The steel pipetting probe of a laboratory robot senses liquid electrically, so it must be held firmly on an earthed mast without touching it. From the mast's axis and foot, the mast's front face with its M4 slot is 10 mm ahead; the 5 mm probe stands 28 mm ahead, with a welded ring, 7 mm in diameter, from z 11 to 17, which pushes up with 50 N when a tip is seated. A steel clamp sleeve, 9.56 mm in diameter, sits round the probe from z 20 to 36 and takes an M3 screw from the front at z 27, whose nut begins 35.5 mm ahead; buffer may drip on it, and 40 are needed a year.

Insulation and a 50 N push decide this piece. I mill it from acetal, which insulates, takes up little water and holds a press fit.

A back plate 8 mm thick and 61 mm high lies on the mast, and a nose reaches 35 mm ahead, 0.5 mm short of the nut. The probe runs in a 5.1 mm bore. The ring sits in a 7.2 mm socket from below; its 18 mm² presses with 50/18 = 2.8 MPa, well within what acetal bears.

From above, a 9.5 mm seat grips the sleeve and ends in a shoulder at z 20. A 3.4 mm hole lets the clamp screw reach the sleeve's thread without cutting into the plastic.

Two M4 screws, 48.5 mm apart, go into the mast's slot. The push acts 18 mm ahead of the mast and pulls the lower screw with only 50 x 18/56.5 = 16 N.

CAD program (CadQuery, mm):

```python
"""Probe holder."""

import cadquery as cq

CLEAR = {3: 3.4, 4: 4.5, 5: 5.5, 6: 6.6}
CELL = 20
HALF = CELL / 2
PROBE_Y = -28
PROBE_D = 5
PROBE_BORE = PROBE_D + 0.1
PROBE_NOSE, THRUST_RING = (11, 42), (7, 6)
HOLDER = [(-HALF, 0), (-HALF, 61), (-18, 61), (-18, PROBE_NOSE[1]), (-35, PROBE_NOSE[1]), (-35, PROBE_NOSE[0]), (-18, PROBE_NOSE[0]), (-18, 0)]
HOLDER_SCREW_Z, HOLDER_SINK, PROBE_CLAMP_Z = (4.5, 53), 4, 27
SLEEVE_SEAT = 9.5
SLEEVE_Z = (20, 36)

nose = min(corner[0] for corner in HOLDER)
front = HOLDER[2][0]

holder = (
    cq.Workplane("YZ")
    .polyline(HOLDER)
    .close()
    .extrude(HALF, both=True)
    .faces("<Y")
    .edges("|X")
    .fillet(2)
    .edges(cq.selectors.BoxSelector((-1, front - 1, PROBE_NOSE[0] - 1), (1, front + 1, PROBE_NOSE[1] + 1)))
    .fillet(3)
)

# Probe bore with the sleeve seat above and the thrust ring below
holder = (
    holder.copyWorkplane(cq.Workplane("XY", origin=(0, PROBE_Y, PROBE_NOSE[1])))
    .cboreHole(PROBE_BORE, SLEEVE_SEAT, PROBE_NOSE[1] - SLEEVE_Z[0], depth=PROBE_NOSE[1])
)
thrust_ring = (
    cq.Workplane("XY", origin=(0, PROBE_Y, PROBE_NOSE[0]))
    .circle((THRUST_RING[0] + 0.2) / 2)
    .extrude(THRUST_RING[1])
)
holder = holder.cut(thrust_ring)

# Clamp screw and holder screws, from the front
holder = (
    holder.copyWorkplane(cq.Workplane("XZ", origin=(0, nose, 0)))
    .pushPoints([(0, PROBE_CLAMP_Z)])
    .hole(CLEAR[3], PROBE_Y - nose)
    .copyWorkplane(cq.Workplane("XZ", origin=(0, front, 0)))
    .pushPoints([(0, z) for z in HOLDER_SCREW_Z])
    .cboreHole(CLEAR[4], 7.5, HOLDER_SINK, depth=-HALF - front)
)

result = holder
```
